The impeller of a small pump turns at about 2,670 rpm on a fixed spindle, in a 6 mm plastic bush wetted only by the pumped water, glycol or dilute cleaner at 0 to 75 °C. Measured from the floor of the plastic cup that is moulded round its rear end, the cup's boss reaches 5.5 mm, a thrust washer lies from there to 7 mm, the bush runs between 7 and 40.5 mm, a second washer ends at 42 mm, and a 6 mm socket continues to 48 mm. Neither washer may turn (each has a 6.1 mm D-shaped hole, its flat 2.55 mm from the axis), the rear one must stay on its boss, and the socket's 7.2 mm mouth must catch an end arriving 1.4 mm off centre; the side load is taken as 10 N, and 20,000 are needed a year.

With no grease, the bush needs a hard, smooth journal that hot water and cleaners do not corrode. Alumina gives that, pressed, fired and ground to 5.9 mm, for 0.1 mm of play in the bush.

Ceramic is brittle, but the spindle is held at both ends. Even with 10 N in the middle of the 36.5 mm span, bending is 91 N·mm / 20.2 mm³ = 4.5 MPa.

A flat at each end, 0.5 mm deep and 7 mm long, keys the washer and, at the rear, the spindle in the plastic. The rear flat stops level with the washer's face, so the full round holds the washer on its boss.

The ends taper to 4.3 mm, so a tip 1.4 mm off centre reaches 3.55 mm, inside the mouth's 3.6 mm radius. A length of 47 mm stops 1 mm short of the socket's end.

Both flats face the same way, so the blank can be pressed lying down.

CAD program (CadQuery, mm):

```python
"""Spindle. Round where the bush runs; each end has a tapered nose, and a flat that keeps its washer from turning."""

import cadquery as cq

SPINDLE_D = 5.9
SPINDLE_L = 47
SPINDLE_LEAD = 0.8
FLAT = 0.5
SPINDLE_FLAT_L = 7

stock = 0

r, tip_r, nose = SPINDLE_D / 2 + stock, SPINDLE_D / 2 - SPINDLE_LEAD, 1.5 * (SPINDLE_LEAD + stock)
spindle = (
    cq.Workplane("XZ")
    .polyline([(0, 0), (tip_r, 0), (r, nose), (r, SPINDLE_L - nose), (tip_r, SPINDLE_L), (0, SPINDLE_L)])
    .close()
    .revolve(360, (0, 0, 0), (0, 1, 0))
)
flats = (
    cq.Workplane("XY")
    .pushPoints([(0, -SPINDLE_D / 2, 0), (0, -SPINDLE_D / 2, SPINDLE_L)])
    .box(SPINDLE_D, 2 * FLAT, 2 * SPINDLE_FLAT_L)
)

result = spindle.cut(flats)
```
